- Lid over the battery bay of a drone, opened for every change of packs. It keeps rain out.
- Datum: the top of the body's rim, z = 0; x to the tail. When shut, the lid's edge lies at z = 2, on foam, along a curve through (249, 0), (236, 78), (180, 111), (-30, 120), (-150, 108), (-195, 63) and (-211, 0), mirrored in y.
- Below it, pack plugs reach z = 19 and lifting straps z = 20: the plugs out to x = ±116, y = ±76, the straps to x = ±130 near the middle.
- Two turning catches, each with a 10 mm barrel, pass through it at (217, ±70), square to its surface.
- A metal hinge frame is glued under its back, toward the nose. Someone may lean on the open lid's end with 50 N; the hinge frame spreads that.
- As light as possible; 300 a year.

This is a large, light cover, and the hinge frame takes the real force, so a thin formed sheet will do. I use ABS, 1.2 mm thick, vacuum formed over a raised tool.

Thin sheet gets its stiffness from shape. The top is an arc of 420 mm radius across the lid, and it also rises along the length to nearly 55 mm above the edge, then falls toward both ends. That leaves nearly 6 mm over the outermost plug corners. The sides lean in by 28°, so the lid comes off its tool freely, and meet the top in a 14 mm round.

The lid's edge is just the trimmed wall, about 1.4 mm wide where it meets the foam. A narrow edge presses in with little force.

The two catch holes are 10.2 mm and are drilled in a jig, square to the sloping skin, so that the catches' flanges lie flat on it.

CAD program (CadQuery, mm):

```python
"""Hatch. The brief's datum, the top of the body's rim, lies at z = 76.4 here."""

import math
import cadquery as cq

BOND, THIN_BOND = 0.2, 0.15  # glue lines
SEAM = [(-211, 0), (-209, 20), (-203, 42), (-195, 63), (-185, 83), (-171, 99), (-150, 108), (-115, 114), (-76, 118),
        (-30, 120), (15, 121), (72, 121), (130, 118), (180, 111), (214, 99), (236, 78), (247, 42), (249, 0)]
RIM_Z = 76.4
GASKET_T = 3
GASKET_SQUEEZE = 1
HATCH_Z = RIM_Z + GASKET_T - GASKET_SQUEEZE
HATCH_WALL, HATCH_LEAN, HATCH_CREASE, CROWN_R = 1.2, 28, 14, 420
CROWN = [(-240, 71), (-176, 93), (-112, 110), (-48, 122), (16, 130), (80, 133), (144, 128), (208, 107), (272, 67)]  # x, z
CATCH_AT = (217, 70)
BUSH_D = 10


def tan(degrees):
    return math.tan(math.radians(degrees))


def contour(half, z, inset=0):
    """A smooth closed outline through one half's points and their mirror image."""
    points = [cq.Vector(x, y, z) for x, y in half] + [cq.Vector(x, -y, z) for x, y in half[-2:0:-1]]
    around = zip(points[-1:] + points, points, points[1:] + points[:1])
    points = [p + (b - a).normalized().cross(cq.Vector(0, 0, 1)) * inset for a, p, b in around]
    spline = cq.Edge.makeSpline(points, periodic=True, parameters=list(range(len(points) + 1)))
    return cq.Wire.assembleEdges([spline])


def crown(wall=0):
    """All that lies under the hatch's top: one arc, swept along the back."""
    half = SEAM[10][1] + 15
    drop = CROWN_R - math.sqrt(CROWN_R**2 - half**2)
    sections = []
    for x, z in CROWN:
        section = (
            cq.Workplane("YZ", origin=(x, 0, 0))
            .moveTo(-half, z - wall - drop)
            .threePointArc((0, z - wall), (half, z - wall - drop))
            .lineTo(half, 0)
            .lineTo(-half, 0)
            .close()
        )
        sections.append(section.val())
    return cq.Workplane(obj=cq.Solid.makeLoft(sections))


def hatch_form(wall=0, foot=HATCH_Z):
    low, high = HATCH_Z - 20, HATCH_Z + 60
    inset = [wall / math.cos(math.radians(HATCH_LEAN)) + (z - HATCH_Z) * tan(HATCH_LEAN) for z in (low, high)]
    sides = cq.Solid.makeLoft([contour(SEAM, low, inset[0]), contour(SEAM, high, inset[1])], True)
    above = cq.Workplane(origin=(0, 0, foot)).box(800, 600, 200, centered=(True, True, False))
    return (
        cq.Workplane(obj=sides)
        .intersect(crown(wall))
        .edges()
        .filter(lambda e: e.Length() > 100 and e.positionAt(0.5).z > low + 1)
        .fillet(HATCH_CREASE - wall)
        .intersect(above)
    )


def catch_plane(side=1):
    """On the glue line over the hatch's skin at a catch: z stands square to it, x points down its slope."""
    x, y = CATCH_AT[0], side * CATCH_AT[1]
    under = crown()
    upright = cq.Edge.makeLine(cq.Vector(x, y, HATCH_Z), cq.Vector(x, y, HATCH_Z + 100))
    at = cq.Vector(x, y, max(v.Z for v in upright.intersect(under.val()).Vertices()))
    normal = under.faces(">Z").val().normalAt(at)
    return cq.Plane(at + normal * THIN_BOND, normal * normal.z - cq.Vector(0, 0, 1), normal)


# the inner form reaches below the rim, so that the hatch is open underneath
hatch = hatch_form().cut(hatch_form(HATCH_WALL, HATCH_Z - 1))
for s in (-1, 1):
    hatch = hatch.cut(cq.Workplane(catch_plane(s)).circle(BUSH_D / 2 + BOND / 2).extrude(4, both=True))

result = hatch
```
